Close the rear of a tilting camera's housing. The camera hangs under a drone's nose and tilts from level to straight down.

Datum: the tilt axis.
- The housing's open rim lies 6.3 mm behind the axis. Outside it is 21 × 15 mm with 3 mm corners; the opening is 18.6 × 12.6 mm.
- Inside the housing, bearing pads begin 3.2 mm behind the axis, and the camera module ends 2 mm behind it.
- Four wires, in a bundle 1.3 mm across, leave at the middle of the rear. They end in a plug of 5 × 2.2 mm, which must pass through the cap too, as the cap goes on after the camera module.
- A plate passes 12.9 mm above the axis, and its mounts reach 1.4 mm below it, so nothing may swing further out than 11 mm.

The servo moves every gram of this, and there is no other load. Customers never open it. It sees dust but no rain. We need 20,000 a year.

A light, permanent cap is wanted, so it is a thin ABS moulding that is glued in, with no screws or bosses.

The plate follows the housing's outline, 21 × 15 mm, and is 1.2 mm thick. Its outer face is then 7.5 mm behind the tilt axis. The upper and lower edges swing at √(7.5² + 7.5²) = 10.6 mm, inside the 11 mm allowed. Rounding the rim by 0.6 mm takes off a little more.

A lip of 18.4 × 12.4 mm enters the opening with 0.1 mm all round. It centres the cap and gives the glue a second face. It is 1.4 mm high, so it ends 4.9 mm behind the axis and clears the bearing pads by 1.7 mm.

One 5.8 mm hole in the middle passes the wires and their plug, which measures √(5² + 2.2²) = 5.5 mm from corner to corner. A 2.4 mm hole would give the wires room to move as the camera tilts, but it would be 3.1 mm too small for the plug. Dust can enter round the wires, but only behind the camera, away from the front of its lens. The tool is a plain two-part one.

CAD program (FreeCAD, mm):

```python
"""Camera back. z = 0 bears on the housing; the lip goes in."""

import math
import FreeCAD as App
import Part
from FreeCAD import Vector

THIN = 1.2  # walls of small mouldings
DRAFT = 1.0
PLAY = 0.2  # between a moulded hole and what turns or sits in it
CAMERA = (21, 15, 15)
CAMERA_R = 3
PLUG_HOLE = 5.8  # passes the plug on the camera's wires, 5 x 2.2


def slope(degrees):
    return math.tan(math.radians(degrees))


def camera_section(by=0.0, z=0.0):
    """A closed wire of lines and corner arcs."""
    r = max(CAMERA_R - by, 0.2)
    x, y = CAMERA[0] / 2 - by - r, CAMERA[2] / 2 - by - r
    turns = []
    for k, (cx, cy) in enumerate([(x, y), (-x, y), (-x, -y), (x, -y)]):
        angles = [math.radians(90 * k + a) for a in (0, 45, 90)]
        turns.append([Vector(cx + r * math.cos(a), cy + r * math.sin(a), z) for a in angles])
    edges = []
    for turn, following in zip(turns, turns[1:] + turns[:1]):
        edges.append(Part.Arc(*turn).toShape())
        edges.append(Part.LineSegment(turn[-1], following[0]).toShape())
    return Part.Wire(edges)


def slab(wire, height):
    """An outline drawn straight up."""
    return Part.Face(wire).extrude(Vector(0, 0, height))


back = Part.makeLoft([camera_section(), camera_section(THIN * slope(DRAFT), -THIN)], True, True)
back = back.makeFillet(0.6, [e for e in back.Edges if abs(e.CenterOfMass.z + THIN) < 0.001])

lip = slab(camera_section(THIN + PLAY / 2), 1.4)
lip = lip.cut(slab(camera_section(2 * THIN + PLAY / 2), 1.4))
back = back.fuse(lip).removeSplitter()
back = back.cut(Part.makeCylinder(PLUG_HOLE / 2, THIN, Vector(0, 0, -THIN)))

result = back
Part.show(result)
```
